This part carries the drive of a laboratory shaker and steadies it by weight: 3.3 to 4.2 kg, 3,000 a year. Measured from its top face at the middle shaft, three upright shafts stand at (0, 0) and (±32, −44), each in two bearings 22 mm across and 7 wide, one flush with the top and one ending 22 mm down, with a 12 mm washer and a screw head, together 3.8 mm high, under it; they turn at 1,500 rpm under 35 N at 27.5 mm above the top, and the two outer ones must lean slightly to accept errors of throw. It stands on a floor 46 mm below, on M5 screws at (±70, −48) and (±70, 39), and takes a hanging 42 mm motor at (−62, 0) with M4 screws at y = ±32, a 14 mm spring pressing 97 N at (0, −55), M3 sensor screws at (58, −48) and (58, −40) and an M4 clip at (66, 36), within x ±94 and y −69 to 60, clear of mains sockets behind y = 40 for |x| < 48.

The weight has to fit a small space, so the base is cast iron, poured in sand as a plate 176 x 122 x 30 mm with four 22 mm legs. It comes to about 3.7 kg; aluminium in this shape would give 1.4. The sides have 2° of draft and the legs 3°.

A 47 mm notch lets the motor hang beside the shafts, and a 96 mm bay at the back clears the sockets.

The three wells are bored 22.03 mm in one set-up, so that they stand parallel at the right spacing. Each is 22 mm deep and ends on a lip with an 18 mm hole, which leaves room for the shaft's end fastening. The outer two have a groove 24.5 mm across at the lower bearing. An O-ring there centres the bearing softly and lets the shaft lean within its play.

A recess 2 mm deep keeps the spring in place. All threads are tapped straight into the iron.

CAD program (FreeCAD, mm):

```python
"""Base."""

import FreeCAD as App
import Part
from FreeCAD import Vector
from math import cos, radians, sin, tan

shafts = [(0, 0), (-32, -44), (32, -44)]
bearing_d = 22
bearing_w = 7
bearing_lip_d = 18
slip = 0.03  # play of the bearings' outer rings
bearing_seat_d, seat_chamfer = bearing_d + slip, 0.5  # four outer rings line up on the shafts and are bonded with retaining compound; the lower ones of the outer shafts stay free in their O-rings
gland_d = 24.5
gland_w = 2
base_size, base_y, base_t, base_z, base_draft = (176, 122, 12), -5, 30, 55, 2
bay_w, bay_y = 96, 40  # room for the mains receptacles and for the fan's air
legs, leg_d = [(x, y) for x in (-70, 70) for y in (-48, 39)], 22
bore_depth = 22
gland_z = bearing_w / 2 - bore_depth
barrier_x = 47
barrier_screws = [(barrier_x + 11, shafts[2][1] + y) for y in (-4, 4)]
motor_x = -62
notch_w = 47
motor_plate_y = 32
base_clip = (66, 36)
spring_at, spring_sink = (0, -55), 2  # 100 N ahead of the idlers lift them and press the middle shaft down: no bearing's thrust reverses
spring_d = 14
chassis_z = 7
chassis_t = 2
floor_z = chassis_z + chassis_t


def rounds(places, d, z0, z1, draft=0):
    """Circles, extruded from z0 to z1: bosses or holes."""
    height = abs(z1 - z0)
    way = Vector(0, 0, 1 if z1 > z0 else -1)
    if draft:
        end_r = d / 2 - height * tan(radians(draft))
        return [Part.makeCone(d / 2, end_r, height, Vector(x, y, z0), way) for x, y in places]
    return [Part.makeCylinder(d / 2, height, Vector(x, y, z0), way) for x, y in places]


leg_z = floor_z - base_z
base_taps = [(motor_x, -motor_plate_y), (motor_x, motor_plate_y), base_clip]


def base_outline(z):
    """The drafted outline at height z: arcs joined by straight lines, counterclockwise."""
    length, width, r = base_size
    x = length / 2 - r
    front, back = base_y - width / 2 + r, base_y + width / 2 - r
    edge_r, bay_r = 5, 8
    bay_x = bay_w / 2
    lip_x, lip_y = -length / 2 + edge_r, notch_w / 2 + edge_r
    bay_lip_y = base_y + width / 2 - edge_r
    arcs = [  # centre, radius, start and end angle; clockwise arcs are hollow
        (-x, front, r, 180, 270),
        (x, front, r, 270, 360),
        (x, back, r, 0, 90),
        (bay_x + edge_r, bay_lip_y, edge_r, 90, 180),
        (bay_x - bay_r, bay_y + bay_r, bay_r, 0, -90),
        (-bay_x + bay_r, bay_y + bay_r, bay_r, -90, -180),
        (-bay_x - edge_r, bay_lip_y, edge_r, 0, 90),
        (-x, back, r, 90, 180),
        (lip_x, lip_y, edge_r, 180, 270),
        (motor_x, 0, notch_w / 2, 90, -90),  # the motor hangs in this notch
        (lip_x, -lip_y, edge_r, 90, 180),
    ]
    inset = -z * tan(radians(base_draft))
    points = []
    for cx, cy, radius, start, end in arcs:
        radius += -inset if end > start else inset
        points.append([
            Vector(cx + radius * cos(radians(a)), cy + radius * sin(radians(a)), z)
            for a in (start, (start + end) / 2, end)
        ])
    edges = []
    for i, arc in enumerate(points):
        edges.append(Part.Arc(*arc).toShape())
        edges.append(Part.LineSegment(arc[2], points[(i + 1) % len(points)][0]).toShape())
    return Part.Wire(edges)


def base_casting(stock=0):
    casting = Part.makeLoft([base_outline(stock), base_outline(-base_t)], True, True)
    casting = casting.multiFuse(rounds(legs, leg_d, -base_t, leg_z - stock, 3)).removeSplitter()
    leg_roots = [e for e in casting.Edges
                 if len(e.Vertexes) == 1 and abs(e.CenterOfMass.z + base_t) < 1e-4]
    return casting.makeFillet(3, leg_roots)


base = base_casting()
base = base.cut(rounds(shafts, bearing_seat_d, 0, -bore_depth))
base = base.cut(rounds(shafts, bearing_lip_d, 0, -base_t))
base = base.cut(rounds(shafts, bearing_seat_d + 2 * seat_chamfer, 0, -1, 45))
base = base.cut(rounds(shafts[1:], gland_d, gland_z - gland_w / 2, gland_z + gland_w / 2))
base = base.cut(rounds([spring_at], spring_d + 0.5, 0, -spring_sink))
for places, d, tap_drill, z, way in ((base_taps, 4, 3.3, 0, -1), (barrier_screws, 3, 2.5, 0, -1), (legs, 5, 4.2, leg_z, 1)):
    base = base.cut(rounds(places, d, z, z + way * 3 * d))
    base = base.cut(rounds(places, tap_drill, z, z + way * (3 * d + 3)))

result = base
Part.show(result)
```
